- Carries the torque of a servo motor into a reducer on the same axis, in a robot's shoulder.
- All lengths are from the motor's flange face.
- Motor shaft: 24 mm, shoulder at 21, end at 42 mm; 8 x 7 x 18 mm key, M6 thread in the end.
- The reducer's input sleeve lies from 80 to 110 mm. It takes an 18-tooth gear of module 1.25 as a coupling, at least 18 mm deep.
- Room: 58 mm across as far as 60 mm, then 44 mm across.
- Peak torque 18.6 N m in both directions, at up to 4,700 rpm, in soft grease.
- The motor must pull out with this piece on its shaft.
- 1,500 are needed a year.

The sleeve begins 38 mm beyond the shaft's end, so the piece is a socket at one end and a gear at the other, 79 mm long in all. It is turned from 16MnCr5, hobbed and carburised, and the socket is ground.

The hub is 40 mm across and 34 mm long, with a 24 mm socket 28 mm deep. It seats on the shaft's shoulder. A 6.6 mm bore through the rest takes a long M6 screw, which draws the gear onto the shaft from the front. The hub's keyway is 3.3 mm deep, as in DIN 6885. With the shaft's keyway at its nominal depth of 4.0 mm, the key has 0.3 mm of clearance at its top, and with one of 4.2 mm it has 0.5 mm. A hub keyway of 3.0 mm would leave none over the nominal one, and the key could push the hub off centre.

The teeth are 20 mm wide, from 80 to 100 mm, and 25 mm across the tips. Behind them the stem is 19 mm, just under the 19.4 mm root, so the hob runs out freely. Peak torque twists this stem with about 14 MPa.

Everything past the hub is slimmer than the hub, so the motor and gear draw out together.

The part in build123d (millimetres):

```python
"""Input gear of the shoulder's axis, J2.

z = 0 is the hub's seat on the shaft's shoulder, 21 mm from the motor's flange face; z points to the reducer.
"""

import math
from collections import namedtuple
from build123d import *

Motor = namedtuple("Motor", "side flange pilot pilot_high holes screw screw_length stator brake length shaft reach key")
Spur = namedtuple("Spur", "module teeth shift od backlash helix", defaults=(0,))


def polar(radius, angle, centre=(0, 0)):
    return centre[0] + radius * math.cos(math.radians(angle)), centre[1] + radius * math.sin(math.radians(angle))


def bolt_circle(diameter, count, start=0, centre=(0, 0)):
    return tuple(polar(diameter / 2, start + 360 * k / count, centre) for k in range(count))


def oblong(x0, x1, y0, y1, r=0):
    return [(x0 + r, y0 + r, r), (x1 - r, y0 + r, r), (x1 - r, y1 - r, r), (x0 + r, y1 - r, r)]


LEAD_IN = 0.5
CLEAR = {3: 3.4, 4: 4.5, 5: 5.5, 6: 6.6, 8: 9, 10: 11, 12: 13.5, 16: 18}
KEYWAY_DEEP = {8: 3.3}  # in the hub, by the key's width: DIN 6885
LARGE_MOTOR = Motor(130, 14, 110, 5, bolt_circle(145, 4, 45), 8, 25, 120, 160, 195, 24, 42, (8, 7, 18))
SUN_GEAR = Spur(1.25, 18, 0, 25, 0.06)
PINION_WIDE = 22
SUN_HUB_D, SUN_HUB, SUN_SOCKET, SUN_STEM_D, SUN_LONG, SUN_WIDE = 40, 34, 28, 19, 79, 20


def direction(at, *xyz):
    return tuple((at * Pos(*xyz)).position - at.position)


Z = Vector(0, 0, 1)


def belt(corners):
    """Start, middle and end of the arc at each corner of an outline."""
    normals = [math.degrees(math.atan2(b[1] - a[1], b[0] - a[0]) - math.acos((a[2] - b[2]) / math.dist(a[:2], b[:2])))
               for a, b in zip(corners, [*corners[1:], corners[0]])]
    arcs = []
    for (x, y, r), before, after in zip(corners, [normals[-1], *normals], normals):
        sweep = (after - before) % 360 if r > 0 else -((before - after) % 360)
        arcs.append([polar(r, before + sweep * share, (x, y)) for share in (0, 0.5, 1)])
    return arcs


def outline(corners, plane=Plane.XY):
    with BuildSketch(plane) as sketch:
        if len(corners) == 1:
            with Locations(corners[0][:2]):
                Circle(corners[0][2])
        else:
            arcs = belt(corners)
            with BuildLine():
                for corner, arc, following in zip(corners, arcs, [*arcs[1:], arcs[0]]):
                    if corner[2]:
                        ThreePointArc(*arc)
                    Line(arc[2], following[0])
            make_face()
    return sketch.sketch


def prism(corners, start, end, plane=Plane.XY, mode=Mode.ADD):
    """Extrudes an outline between two heights over a plane."""
    extrude(outline(corners, plane.offset(start)), end - start, dir=plane.z_dir, mode=mode)


def turned(profile, at=Location(), mode=Mode.ADD):
    """Revolves a half section of (radius, height) points about z."""
    revolve(outline([(r, z, 0) for r, z in profile], Plane(at * Plane.XZ.location)), Axis(at.position, direction(at, 0, 0, 1)), mode=mode)


def stepped(outside, inside=(), edge=LEAD_IN):
    """The half section of a round piece from rising steps of (diameter, from, to), with its outer corners chamfered, but for drilled holes."""
    low, high = outside[0][1], outside[-1][2]
    points = [(d / 2, z) for d, *ends in outside for z in ends] + [(d / 2, z) for d, *ends in inside or [(0, low, high)] for z in ends][::-1]
    points = [p for p, q in zip(points, [*points[1:], points[0]]) if p != q]
    section = []
    for a, b, c in zip([points[-1], *points], points, [*points[1:], points[0]]):
        convex = (b[0] - a[0]) * (c[1] - b[1]) > (b[1] - a[1]) * (c[0] - b[0])
        if convex and b[0] and (2 * b[0] > 8 or not inside) and min(math.dist(a, b), math.dist(b, c)) > 2 * edge > 0:
            section += [tuple(u + (v - u) * edge / math.dist(b, far) for u, v in zip(b, far)) for far in (a, c)]
        else:
            section.append(b)
    return section


def pitch_radius(gear):
    return gear.module * gear.teeth / 2 / math.cos(math.radians(gear.helix))


def twist(gear):
    """How far helical teeth turn along each mm, in radians."""
    return math.tan(math.radians(gear.helix)) / pitch_radius(gear)


def half_tooth(gear, radius, pressure=20):
    """Half the angle of an involute tooth at a radius, in radians."""
    slope = math.tan(math.radians(pressure))
    alpha = math.atan(slope / math.cos(math.radians(gear.helix)))
    here = math.acos(min(1, pitch_radius(gear) * math.cos(alpha) / radius))
    thick = math.pi / 2 + 2 * gear.shift * slope - gear.backlash / gear.module
    return thick / gear.teeth + math.tan(alpha) - alpha - math.tan(here) + here


def gear_outline(gear):
    """Involute teeth of 20 degrees, the first on +x."""
    root, tip, step = pitch_radius(gear) + gear.module * (gear.shift - 1.25), gear.od / 2, 360 / gear.teeth
    flank = [(r, math.degrees(half_tooth(gear, r))) for r in (root + (tip - root) * k / 12 for k in range(13))]
    edges = []
    for k in range(gear.teeth):
        rise, fall = ([Vector(polar(r, k * step + way * angle)) for r, angle in flank] for way in (-1, 1))
        edges += [Edge.make_spline(rise), Edge.make_three_point_arc(rise[-1], polar(tip, k * step), fall[-1]), Edge.make_spline(fall[::-1]),
                  Edge.make_three_point_arc(fall[0], polar(root, (k + 0.5) * step), polar(root, (k + 1) * step - flank[0][1]))]
    return Wire(edges)


def hobbed(gear, start, end):
    """Cuts the tooth gaps into the blank that is being built."""
    gaps = Pos(0, 0, start) * Face(Wire.make_circle(gear.od / 2 + 1), [gear_outline(gear._replace(od=gear.od + 0.1))])
    if gear.helix:
        add(Solid.extrude_linear_with_rotation(gaps, Z * start, Z * (end - start), math.degrees(twist(gear) * (end - start))), mode=Mode.SUBTRACT)
    else:
        extrude(gaps, end - start, dir=Z, mode=Mode.SUBTRACT)


def keyway_top(shaft, key):
    """DIN 6885: how far the hub's keyway reaches from the axis."""
    return shaft / 2 + KEYWAY_DEEP[key[0]]


def hub_keyway(shaft, key, start, end):
    prism(oblong(0, keyway_top(shaft, key), -key[0] / 2, key[0] / 2), start, end, mode=Mode.SUBTRACT)


SUN_BLANK = stepped([(SUN_HUB_D, 0, SUN_HUB), (SUN_STEM_D, SUN_HUB, SUN_LONG - SUN_WIDE), (SUN_GEAR.od, SUN_LONG - SUN_WIDE, SUN_LONG)],
                    [(LARGE_MOTOR.shaft, 0, SUN_SOCKET), (CLEAR[6], SUN_SOCKET, SUN_LONG)])

with BuildPart() as gear:
    turned(SUN_BLANK)
    hub_keyway(LARGE_MOTOR.shaft, LARGE_MOTOR.key, 0, PINION_WIDE)
    hobbed(SUN_GEAR, SUN_LONG - SUN_WIDE, SUN_LONG)

result = gear.part
```
